Inside a print head, a gearmotor drives an extruder screw end to end. The two shafts are centred by one housing and need a joint that does not twist.

- Datum: the upper face of the screw's thrust bearing. Its inner ring is Ø18.4 there; the outer ring stands still.
- Screw shaft: Ø12, ending at 23 mm. Gearbox shaft: Ø12, from 24 mm up to a shoulder at 50 mm.
- Each has a 4 × 4 × 20 key, centred at 11 and 36 mm, whose top lies 7.5 mm from the axis.
- The housing's bore is Ø27. Ø7 holes in its wall admit a hex key at 11 and 36 mm.
- Torque: 25 Nm steady, 40 Nm peak, at 60 rpm.
- Neither shaft may creep along its key.
- 300 a year.

At 40 Nm each key pushes with 6.7 kN on a strip 1.5 mm high and about 16 mm long: 278 MPa. Aluminium 6061 would yield at that, so the sleeve is turned from 42CrMo4.

The shafts are already in line, so the sleeve is rigid, with one reamed bore of 12.02 mm. The keyway runs right through and can be broached in one pass. It also keeps both keys in line.

Outside it is Ø24, which leaves 1.5 mm to the housing and 4.2 mm of metal over the keyway. That is enough thread for an M4 set screw on each key, opposite the access holes, and these stop any creep. The length is 48 mm, 2 mm short of the gearbox's shoulder. A 3 mm chamfer narrows the lower end to Ø18, so it touches only the bearing's turning ring. The surface is blackened against rust.

The part in FreeCAD (millimetres):

```python
"""Coupling. Rigid and keyed to both shafts, with a set screw on each key. The thrust bearing's upper face lies at z = 7."""

import FreeCAD as App
import Part
from FreeCAD import Vector

LEAD = 0.5  # lead-in chamfer
DRIVE_SHAFT = 12
DRIVE_KEY = (4, 20)
KEY_WAY = 7.8
COUPLING, COUPLING_SCREWS = (24, 7, 55), (18, 43)  # diameter, bottom, top; z of the keys and set screws


def circles(shape, radius, z):
    """Circular edges of a round piece with this radius, at this height."""
    return [e for e in shape.Edges if isinstance(e.Curve, Part.Circle)
            and abs(e.Curve.Radius - radius) < 1e-4 and abs(e.Curve.Center.z - z) < 1e-4]


d, bottom, top = COUPLING
bore = (DRIVE_SHAFT + 0.02) / 2

coupling = Part.makeCylinder(d / 2, top - bottom, Vector(0, 0, bottom))
coupling = coupling.cut(Part.makeCylinder(bore, 2 * top))
coupling = coupling.makeChamfer(3, circles(coupling, d / 2, bottom))
coupling = coupling.makeChamfer(LEAD, circles(coupling, bore, bottom) + circles(coupling, bore, top) + circles(coupling, d / 2, top))

key_width = DRIVE_KEY[0] + 0.02
coupling = coupling.cut(Part.makeBox(KEY_WAY, key_width, 2 * top, Vector(0, -key_width / 2, 0)))
for z in COUPLING_SCREWS:
    coupling = coupling.cut(Part.makeCylinder(4 / 2, d, Vector(0, 0, z), Vector(1, 0, 0)))

result = coupling.removeSplitter()
Part.show(result)
```
